Under the coils of a small drone motor, a ring of linking wires, 9 mm across, lies close above the tips of four M2 mounting screws on a 9 mm circle. The part wanted keeps wires and metal apart. Heights count from the motor's mounting face: the screws end at 2.0 mm, the part rests at 2.3 on a step 6.6 mm across, round a 5.9 mm shoulder, the linking wires begin at 2.8 and the coils at 2.95; rotating magnets leave a 12.4 mm circle free. On one side three wire joints, each in a 1.2 mm sleeve and 1.25 mm apart, slope down and out past it, starting about 5 mm from the axis. The coils get hot, and 6,000 parts are used a year.

Only 0.5 mm of height is free between step and linking wires, so a flat sheet 0.5 mm thick just fits, and the wires lie on it. It must insulate and stay flat beside hot coils. Phenolic laminate does both, since cured resin does not melt. A laser cuts the outline with no tool.

The bore is 6.0 mm, 0.05 mm clear of the shoulder all round, and leaves a 0.3 mm seat on the step for bonding. At 10.4 mm across, the ring reaches 0.7 mm beyond the linking wires and stays well inside the magnets. Its underside clears the screw tips by 0.3 mm.

A notch 4.2 mm wide lets the three sleeved joints through; together they measure 2 x 1.25 + 1.2 = 3.7 mm. It starts 3.7 mm from the axis, so a 0.7 mm bridge keeps the ring closed.

The part in CadQuery (millimetres):

```python
"""Lead ring. z = 0 is its underside, 2.3 above the motor's mounting face; the wire joints leave toward -X."""

import cadquery as cq

SHOULDER_D = 5.9
LEAD_RING_D, LEAD_RING_T, LEAD_NOTCH_W, LEAD_NOTCH_AT = 10.4, 0.5, 4.2, 3.7

notch = (
    cq.Workplane("XY")
    .center(-1.5 * LEAD_NOTCH_AT, 0)
    .rect(LEAD_NOTCH_AT, LEAD_NOTCH_W)
    .extrude(LEAD_RING_T)
    .edges("|Z")
    .fillet(0.4)
)

ring = (
    cq.Workplane("XY")
    .circle(LEAD_RING_D / 2)
    .circle(SHOULDER_D / 2 + 0.05)
    .extrude(LEAD_RING_T)
    .cut(notch)
)

result = ring
```
